Please design the panel that closes the rear end of a laser cutter's bed, 200 a year. Datum is the exhaust pipe's axis: x to the right seen from the front, z up. The pipe is 200 across and passes through.

The bed's end tubes have M6 threads at x ±280 and ±840, z -185 and 230. The neighbouring covers reach x ±1100 and z -262.

Two lids lie in front, out to x ±822. Their gasket needs a seat at z 446, with M5 screws at x ±91 and ±731, 22 before the rear face. Two rail covers end here, with M4 threads at x ±896 and ±1056, z 434.

It carries three filter units (178 square cut-out, M4 on a 200 square) at x -620, -260 and 640, z 48; M16 hose fittings at x 130, 190, 330, 390, 440 and 490 and an M20 one at 270, z 140; a 22 mm stop button at x -680, z 360; and an M5 earth screw at x -440, z 20. Dusty shop air.

Nearly everything here is a hole in a flat wall, so one laser-cut blank of 2 mm DC01 does the work, powder-coated against the shop's air. On the inner face a 15 mm disc round the earth screw's hole is masked, as paint would part the sheet from its earth wire. It is 2,200 mm wide and reaches down to the neighbouring covers' edge.

Over the middle 1,644 mm the top edge is folded forward by 42 mm. This flange is the lids' rear seat. Beside it the sheet runs on up to z 450 and closes the ends next to the lids.

A 2 mm sheet holds only two and a half pitches of M5, so the lid screws and filter units get clinch nuts. The eight screws into the bed pass through 6.6 mm holes.

The pipe's opening is 204 mm. The 2 mm gap keeps the hose's pull off the sheet, and lets air out of the compartment.

The part in OpenSCAD (millimetres):

```openscad
// Rear cover.

$fn = 96;
eps = 0.01;

LEFT = -1;
RIGHT = 1;
SIDES = [LEFT, RIGHT];
CLEAR_4 = 4.5;
CLEAR_5 = 5.5;
CLEAR_6 = 6.6;
CLINCH_4 = 5.4;  // holes for self-clinching nuts
CLINCH_5 = 6.4;

function about(middle, reach) = [middle - reach, middle + reach];
function row(count, pitch, middle = 0) =
    [for (k = [0 : count - 1]) middle + (k - (count - 1) / 2) * pitch];

// half width, slat tips, lower edge of the covers
HALF = 1100;
TABLE = 880;
SKIRT = 168;
SHEET = 2;
RELIEF = 2 * SHEET + 1;  // a flange starts this far from a folded corner
LOW_GIRDER = [150, 150, 6];
TOP_CROSS = [100, 80, 6];
BED_BOTTOM = SKIRT + SHEET;
LOW_TOP = BED_BOTTOM + LOW_GIRDER[1];
CROSS_TOP = 700;
CROSS_Z = CROSS_TOP - TOP_CROSS[1] / 2;
LOW_Z = BED_BOTTOM + LOW_GIRDER[1] / 2;
DUCT = [200, 220];
PIPE_D = 200;
PIPE_Z = LOW_TOP + DUCT[1] / 2;
GASKET = [3, 2];
BAY_TOP = TABLE - SHEET - GASKET[1];
WAY_X = [860, 1092];
WAY_BOTTOM = 816;
WAY_H = 59;
WAY_MID = (WAY_X[0] + WAY_X[1]) / 2;
DECK_HALF = 822;
LID_REAR_SCREWS = [for (x = about(DECK_HALF / 2, 320)) [x, -22]];  // x, y
REAR_SCREWS = [for (x = row(4, 560), z = [LOW_Z, CROSS_Z]) [x, z]];
REAR_FANS = [[-620, 478], [640, 478]];
REAR_OUTLET = [-260, 478];
REAR_STOP = [-680, 790];
UNION_Z = 570;
UNIONS = [
    [[130], 16],       // Air union
    [[190], 16],       // Oxygen fitting
    [[270], 20],       // Nitrogen fitting
    [[330, 390], 16],  // Source union
    [[440, 490], 16]   // Head union
];
CABINET_LIP = 42;
FAN_CUT = 178;
FAN_SCREWS = [for (x = about(0, 100), z = about(0, 100)) [x, z]];
BUTTON_HOLE = 22.5;
REAR_STUD = [-440, 450];

function arc(centre, r, from, to, steps = 24) =
    [for (k = [0 : steps])
        let (a = from + (to - from) * k / steps)
        centre + r * [cos(a), sin(a)]];

module holes(points, d) {
    for (p = points) translate(p) circle(d = d);
}

module fan_opening() {
    offset(r = 3) square(FAN_CUT - 2 * 3, center = true);
    holes(FAN_SCREWS, CLINCH_4);
}

// The flat sheet, seen in x and z
module sheet_outline() {
    translate([-HALF, SKIRT]) square([2 * HALF, BAY_TOP - RELIEF - SKIRT]);
    for (side = SIDES)
        translate([side * (DECK_HALF + 3 + HALF) / 2, (SKIRT + TABLE) / 2])
            square([HALF - DECK_HALF - 3, TABLE - SKIRT], center = true);
}

module sheet_holes() {
    holes(REAR_SCREWS, CLEAR_6);
    holes([for (side = SIDES, x = about(WAY_MID, 80))
        [side * x, WAY_BOTTOM + WAY_H - 11]], CLEAR_4);
    translate([0, PIPE_Z]) circle(d = PIPE_D + 4, $fn = 288);
    for (u = UNIONS)
        holes([for (x = u[0]) [x, UNION_Z]], u[1] + 0.5);
    holes([REAR_STOP], BUTTON_HOLE);
    holes([REAR_STUD], CLEAR_5);
    for (p = concat(REAR_FANS, [REAR_OUTLET]))
        translate(p) fan_opening();
}

// Bent lip under the lid; the inside radius is one thickness
module lip() {
    bend = [-2 * SHEET, BAY_TOP - 2 * SHEET];
    difference() {
        translate([-DECK_HALF, 0, 0])
            rotate([90, 0, 90])
                linear_extrude(2 * DECK_HALF)
                    polygon(concat(
                        [[0, BAY_TOP - 20]],
                        arc(bend, 2 * SHEET, 0, 90),
                        [[-CABINET_LIP, BAY_TOP], [-CABINET_LIP, BAY_TOP - SHEET]],
                        arc(bend, SHEET, 90, 0),
                        [[-SHEET, BAY_TOP - 20]]
                    ));
        for (side = SIDES, p = LID_REAR_SCREWS)
            translate([side * p[0], p[1], BAY_TOP - SHEET - eps])
                cylinder(d = CLINCH_5, h = SHEET + 2 * eps);
    }
}

// Heights are the machine's; the origin lies at the middle of the pipe, on the outer face
translate([0, 0, -PIPE_Z]) {
    rotate([90, 0, 0])
        linear_extrude(SHEET)
            difference() {
                sheet_outline();
                sheet_holes();
            }
    lip();
}
```
